In the electronics stack of a one-off drone, four of these hold a 2 mm deck 15 mm above a 1.6 mm circuit board and also clamp that board down. Under each 3.2 mm hole in the board stands a 5.5 mm hexagon column with an M3 thread 6 mm deep, and an M3 x 6 screw comes down through the deck on the same axis. The deck and its load, with a tall mast on top, weigh about 120 g; a hard landing at three times the weight can tip the mast and put up to 4 N on each, and the joint must come apart for repairs.

One piece has to clamp the board, set the gap and take the deck's screw. A hexagon with a male thread below and a female one above does all three, and a 5.5 mm spanner can turn it. It is turned from free-cutting stainless bar.

The body is 15 mm long, which is the gap asked for. Its M3 stud is 6 mm long: 1.6 mm passes through the board and 4.4 mm enters the column, short of the end of its thread. The stud is relieved to 2.2 mm diameter for the first 1.5 mm. That relief lies within the board's thickness, so the shoulder seats flat and no thread is lost in the column. A 0.4 mm lead-in helps the stud start.

The upper thread is 6 mm deep, and the deck screw uses 4 mm of it. With only 4 N to carry, strength doesn't decide any of these sizes.

CAD program (build123d, mm):

```python
"""Deck spacer."""

import math
from functools import cache
from build123d import *

DOWN = (Align.CENTER, Align.CENTER, Align.MAX)
M2, M3, M5 = 2, 3, 5
PITCH = {M2: 0.4, M3: 0.5, M5: 0.8}
DRILL_PAST = 1.3  # a tap drill runs this far past a blind thread
SPACER_AF, SPACER_THREAD = 5.5, 6
DECK_SPACER_H = 15
SPACER_STUD, RELIEF_L, RELIEF_DEPTH = 6, 1.5, 0.4


def turned(profile):
    """Adds the solid of revolution of a (radius, z) outline to the part being built."""
    with BuildSketch(Plane.XZ) as section:
        Polygon(*profile, align=None)
    revolve(section.sketch, axis=Axis.Z)


def tapped(d, depth):
    """Cuts a blind thread and its tap drill's run-out, down from the current locations."""
    Cylinder(d / 2, depth, align=DOWN, mode=Mode.SUBTRACT)
    Cylinder((d - PITCH[d]) / 2, depth + DRILL_PAST, align=DOWN, mode=Mode.SUBTRACT)


SPACER_CORNER = SPACER_AF / 2 / math.cos(math.pi / 6)
STUD_ROOT = M3 / 2 - RELIEF_DEPTH
STUD_OUTLINE = [(STUD_ROOT, -SPACER_STUD), (M3 / 2, RELIEF_DEPTH - SPACER_STUD), (M3 / 2, -RELIEF_L), (STUD_ROOT, -RELIEF_L), (STUD_ROOT, 0)]


def hexagon_bar(low, high):
    with BuildPart() as part:
        with BuildSketch(Plane.XY.offset(low)):
            RegularPolygon(SPACER_CORNER, 6)
        extrude(amount=high - low)
        with Locations((0, 0, high)):
            tapped(M3, SPACER_THREAD)
    return part.part


@cache
def make_deck_spacer():
    bar = hexagon_bar(0, DECK_SPACER_H)
    with BuildPart() as part:
        add(bar)
        turned([(0, -SPACER_STUD), *STUD_OUTLINE, (0, 0)])
    return part.part


result = make_deck_spacer()
```
